Needed at 240 a year: the rim along the foot of a mist collector's 1,524 mm long wall, which stiffens the 2 mm steel sheet and leads its weight into a leg at each end. The rim's underside is 305 mm above the floor and the wall's lower edge 4 mm higher; the legs are 5 mm steel angles with an inside radius of 5 mm, their inner faces lie 2 mm outside the cabinet's walls, 1,528 mm apart along the rim, and each covers about 150 mm of it. Corner plates in the legs, which run 145 mm along each wall and narrow to 35 mm at their ends, support the rim from below, a like rim along the end wall meets it at each corner, and with the 500 kg machine rocking on two legs, each end passes on 1.2 kN.

An angle does both jobs: its upright laps the wall and its flange lies on the legs' plates. It is laser cut from 2 mm mild steel and folded once.

The upright is 22 mm high and overlaps the wall by 18 mm, enough for a lap weld. It fills the 2 mm between wall and leg, so the leg bears flat against it. Over 150 mm of leg, 1.2 kN is only 8 N/mm, so 2 mm sheet is enough. The flange is 40 mm wide. It overhangs the plates' 35 mm ends by 5 mm; nearer the corner they reach out past it, which leaves about 100 mm of its edge to be welded down on each plate.

The ends need two different cuts. The upright stops square, 5.1 mm short of the inner face of the leg round the corner, because the leg's 5 mm inside radius would foul it. The flange is mitred at 45° with 0.1 mm taken off, so that it meets its neighbour in one plane.

The part in build123d (millimetres):

```python
"""Side base rail; z = 0 is its underside, 305 mm above the floor."""

from build123d import *

LENGTH = 1524  # two filter bays
WALL = 2
BASE_LIP = 22
BASE_FLANGE = 40
MITRE_GAP = 0.1
LEG_T = 5
SIDES = (-1, 1)
CUT = Mode.SUBTRACT


def outline(plane, corners):
    """A face through corners (u, v) or (u, v, radius)."""
    with BuildSketch(plane) as sketch:
        Polygon(*[c[:2] for c in corners], align=None)
        for u, v, radius in (c for c in corners if len(c) == 3):
            fillet(sketch.vertices().sort_by_distance((u, v, 0))[0], radius)
    return sketch.sketch


def folded(plane, line, t):
    """The section of a sheet that lies left of a line. Inside radii are one thickness, or a corner's third number."""
    points = [Vector(p[0], p[1]) for p in line]
    ways = [(b - a).normalized() for a, b in zip(points, points[1:])]
    near, far = [], []
    for given, p, a, b in zip(line, points, [ways[0], *ways], [*ways, ways[-1]]):
        q = p + Vector(-a.Y - b.Y, a.X + b.X) * (t / (1 + a.dot(b)))
        turn, r = a.cross(b).Z, given[2] if len(given) == 3 else t
        radii = ((), ()) if abs(turn) < 1e-9 else ((r + t,), (r,)) if turn > 0 else ((r,), (r + t,))
        near.append((p.X, p.Y, *radii[0]))
        far.append((q.X, q.Y, *radii[1]))
    return outline(plane, near + far[::-1])


def mitred_rail(line, t, side, setback):
    """One side of a frame, along X with its outer face on y = 0: the web ends square, the flanges are mitred."""
    half, deep = side / 2 - MITRE_GAP, max(p[0] for p in line)
    with BuildPart() as piece:
        extrude(folded(Plane.YZ, line, t), half - setback, both=True)
        for s in SIDES:
            mitre = [(s * half, 0), (s * half, deep + 1), (s * (half - deep - 1), deep + 1)]
            extrude(outline(Plane.XY, mitre), max(p[1] for p in line), mode=CUT)
    return piece.part


side = LENGTH

result = mitred_rail([(0, BASE_LIP), (0, 0), (BASE_FLANGE, 0)], WALL, side + 2 * WALL, LEG_T)
```
